An amplifier stands on a wooden platform with four identical legs, which come off by hand for the car. Each leg meets a flat round seat, 39 mm across and square to the leg's axis, with an M8 thread 15 mm long at its centre, starting 3 mm in. The seat is sunk at a slant, so its wall surrounds the leg for up to 17 mm on one side. At the floor end goes a bought domed glide, 16 mm across and 4 mm thick, with a ribbed stem 5 mm thick and 10 long; its tip must be 391 mm from the seat. The leg leans up to 20 degrees from vertical and may carry 75 N at the foot when the stand rocks onto two legs. Living-room looks matter. That makes 12,000 legs a year.

Turned mahogany suits both the looks and the load, with the grain along the axis. The glide takes 4 of the 391 mm, so the leg is 387 long.

The top is 38 mm across, 0.5 mm clear of the seat's wall all round, and stays parallel for 25 mm, past the deepest part of the seat. Its flat shoulder seats fully, and that takes the bending. From there the leg tapers to 24 mm, which still surrounds the 16 mm glide.

Leaning 20 degrees under 75 N, the leg sees 75 × sin 20° × 387 = 9,900 N·mm at the top. A 38 mm round has 5,390 mm³, so that is 1.8 MPa, far below what mahogany bears. Wobble at the joint matters more, hence the broad shoulder.

An M8 hanger bolt stays in the leg. Its 52 mm wood thread goes into a 6 mm pilot, 54 deep. The glide's stem presses into a 5 mm hole, 12 deep. The foot's rim is rounded to 4 mm so it doesn't splinter.

The part in CadQuery (millimetres):

```python
"""Leg."""

import cadquery as cq

LEG_L, LEG_TOP, LEG_END, LEG_NECK, LEG_R = 387, 38, 24, 25, 4
BOLT_PILOT = 6
BOLT_DEEP = 54
GLIDE_STEM = 5
GLIDE_DEEP = 12

result = (
    cq.Workplane("XZ")
    .polyline([(0, 0), (LEG_TOP / 2, 0), (LEG_TOP / 2, -LEG_NECK), (LEG_END / 2, -LEG_L), (0, -LEG_L)])
    .close()
    .revolve(360, (0, 0), (0, 1))
    .faces("<Z")
    .edges("%CIRCLE")
    .fillet(LEG_R)
    .cut(cq.Workplane("XY").circle(BOLT_PILOT / 2).extrude(-BOLT_DEEP))
    .cut(cq.Workplane("XY", origin=(0, 0, -LEG_L)).circle(GLIDE_STEM / 2).extrude(GLIDE_DEEP))
)
```
